This deck closes the rear of a drone's frame and carries the fuel system. Datum: craft centreline, rotor centre, top of the rails; y aft.

- Rails: x 126 to 166 each side, ending at y 370; M4 nuts at x ±146, y 135, 262 and 350.
- Fuel tank: front face at y 115, on a 6 mm pad. The face has a groove, straight over 200 mm, 26 high and 10 deep, with 45° flanks, centred at z 37. The deck must hook into it over 3 mm sponge.
- Tank clamp behind: M4 threads at (±28, 300).
- Generator controller below: M4 at x ±70, y 150 and 230.
- Header tank: M4 at (−8.5, 361) and (55, 339).
- Fuel pump: M4 at (−122, 328) and (−74, 328).
- Hoses up to 8 mm pass at y 356, from x −104 to −66.

Everything on it weighs 5 kg; landing doubles that. Petrol and vibration. 150 a year.

The deck is one 2 mm sheet of 5052, laser-cut, so all the hole patterns come out of a single program and sit true to each other. It spans the 252 mm between the rails. 100 N spread over it gives about 3.2 N m on a 256 mm wide strip, some 18 MPa.

The tank's front is held by the sheet itself. A lip 200 mm wide is bent up at y 112, which leaves 3 mm for the sponge. At about 25 mm height it turns 45° toward the tank, parallel to the groove's lower flank, and ends at 35.5 mm. The tank slides under it and cannot lift, and no screw goes into the tank.

The clamp's two holes are 5.4 mm for press-in nuts, because nobody can hold a nut under the deck once it is on. The other screws pass 4.5 mm holes.

One 62 x 16 mm slot takes the whole row of hoses, with room for a rubber edging so that the sheet does not cut them.

CAD program (FreeCAD, mm):

```python
"""Rear deck."""

from math import radians, sin, sqrt, tan

import FreeCAD as App
import Part
from FreeCAD import Vector

UP = Vector(0, 0, 1)
RIGHT = Vector(1, 0, 0)
BOTH = (-1, 1)
CORNERS = [(-1, -1), (1, -1), (-1, 1), (1, 1)]
CLEAR = {3: 3.4, 4: 4.5, 5: 5.5, 6: 6.6, 8: 8.4}
CLINCH = {4: (5.4, 7.9), 5: (6.4, 8.7)}  # shank, body
AXIS_Z = 550
BODY_X = 166
RAIL_H = 50
RAIL_W = 40
RAIL_REAR = 370
RAIL_Z1 = AXIS_Z + RAIL_H / 2
RAIL_X = BODY_X - RAIL_W / 2
PLATE = 2
REAR_SCREWS_Y = (135, 262, 350)
HOSE_SLOT = (-84, 356, 62, 16)
FUEL_Y = (115, 281)
FUEL_GROOVE, FUEL_GROOVE_Z, FUEL_LIPS = (26, 10), 612, (200, 80)  # the deck's lip and a clamp hook into moulded grooves: no hole lies under the fuel
LINING = 3
FUEL_CLAMP_SCREWS = [(a * 28, FUEL_Y[1] + LINING + 16) for a in BOTH]
HEADER_AT = (40, 334)
HEADER_TURN = -21
HEADER_FEET = [(-55, 8), (12, 10)]
CONTROLLER_Y = 190
CONTROLLER_SCREW = (70, 40)
CONTROLLER_SCREWS = [(a * CONTROLLER_SCREW[0], CONTROLLER_Y + b * CONTROLLER_SCREW[1]) for a, b in CORNERS]
FUEL_PUMP_AT, FUEL_PUMP_SCREW = (-98, 328), 24
HEADER_PLACE = App.Placement(Vector(*HEADER_AT, 0), App.Rotation(UP, HEADER_TURN))
HEADER_SCREWS = [tuple(HEADER_PLACE.multVec(Vector(*foot, 0)))[:2] for foot in HEADER_FEET]


def outline(*points):
    """A closed face through (x, y) or (x, y, corner radius)."""
    corners = [Vector(p[0], p[1], 0) for p in points]
    bends = []
    for i, point in enumerate(points):
        corner = corners[i]
        if len(point) < 3:
            bends.append((corner,))
            continue
        back = (corners[i - 1] - corner).normalize()
        ahead = (corners[(i + 1) % len(corners)] - corner).normalize()
        half, radius = back.getAngle(ahead) / 2, point[2]
        middle = corner + (back + ahead).normalize() * (radius / sin(half) - radius)
        setback = radius / tan(half)
        bends.append((corner + back * setback, middle, corner + ahead * setback))
    edges = []
    for bend, following in zip(bends, bends[1:] + bends[:1]):
        if len(bend) == 3:
            edges.append(Part.Arc(*bend).toShape())
        edges.append(Part.LineSegment(bend[-1], following[0]).toShape())
    return Part.Face(Part.Wire(edges))


def mirrored(*half):
    """The points of an outline that is symmetric about its y axis."""
    return (*half, *[(-p[0], *p[1:]) for p in half[::-1] if p[0]])


def strip(thickness, *points):
    """The section of bent sheet whose left face runs through (x, y) or (x, y, inner radius)."""
    corners = [Vector(p[0], p[1], 0) for p in points]
    ways = [(b - a).normalize() for a, b in zip(corners, corners[1:])]
    near, far = [], []
    for point, corner, before, after in zip(points, corners, ways[:1] + ways, ways + ways[-1:]):
        other = corner + (before + after).cross(UP) * (thickness / (1 + before.dot(after)))
        leftward = before.cross(after).z > 0
        near.append((*point[:2], *[r + thickness * (not leftward) for r in point[2:]]))
        far.append((other.x, other.y, *[r + thickness * leftward for r in point[2:]]))
    return outline(*near, *far[::-1])


def fuel_lip(y, way, level, off=LINING):
    """The knee and the tip of a lip that stands off the lower flank of a groove in the fuel tank."""
    knee, reach, slant = FUEL_GROOVE_Z - FUEL_GROOVE[0] / 2 - level, FUEL_GROOVE[1] - 2, off / sqrt(2)
    return (y - way * off, knee + off * tan(radians(22.5)), 1 + off), (y + way * (reach - slant), knee + reach + slant)


def hole(x, y, diameter):
    return Part.makeCylinder(diameter / 2, PLATE + 2, Vector(x, y, -1))


def slot(x, y, length, width):
    r, a = width / 2, (length - width) / 2
    z = -1
    edges = [
        Part.LineSegment(Vector(x - a, y - r, z), Vector(x + a, y - r, z)).toShape(),
        Part.Arc(Vector(x + a, y - r, z), Vector(x + a + r, y, z), Vector(x + a, y + r, z)).toShape(),
        Part.LineSegment(Vector(x + a, y + r, z), Vector(x - a, y + r, z)).toShape(),
        Part.Arc(Vector(x - a, y + r, z), Vector(x - a - r, y, z), Vector(x - a, y - r, z)).toShape(),
    ]
    return Part.Face(Part.Wire(edges)).extrude(UP * (PLATE + 2))


lip = FUEL_Y[0] - LINING
front = lip + PLATE
deck = outline(*mirrored((BODY_X, front, 4), (BODY_X, RAIL_REAR, 8))).extrude(UP * PLATE)

holes = [hole(a * RAIL_X, y, CLEAR[4]) for a in BOTH for y in REAR_SCREWS_Y]
holes += [hole(x, y, CLEAR[4]) for x, y in HEADER_SCREWS]
holes += [hole(x, y, CLINCH[4][0]) for x, y in FUEL_CLAMP_SCREWS]
holes += [hole(x, y, CLEAR[4]) for x, y in CONTROLLER_SCREWS]
holes += [hole(FUEL_PUMP_AT[0] + a * FUEL_PUMP_SCREW, FUEL_PUMP_AT[1], CLEAR[4]) for a in BOTH]
holes.append(slot(*HOSE_SLOT))  # fuel and coolant hoses
deck = deck.cut(holes)

section = strip(PLATE, *fuel_lip(FUEL_Y[0], 1, RAIL_Z1)[::-1], (lip, PLATE, PLATE), (front + 1, PLATE))
# the section's x and y become y and z
section.Placement = App.Placement(Vector(-FUEL_LIPS[0] / 2, 0, 0), App.Rotation(Vector(1, 1, 1), 120))
deck = deck.fuse(section.extrude(RIGHT * FUEL_LIPS[0])).removeSplitter()

result = deck
Part.show(result)
```
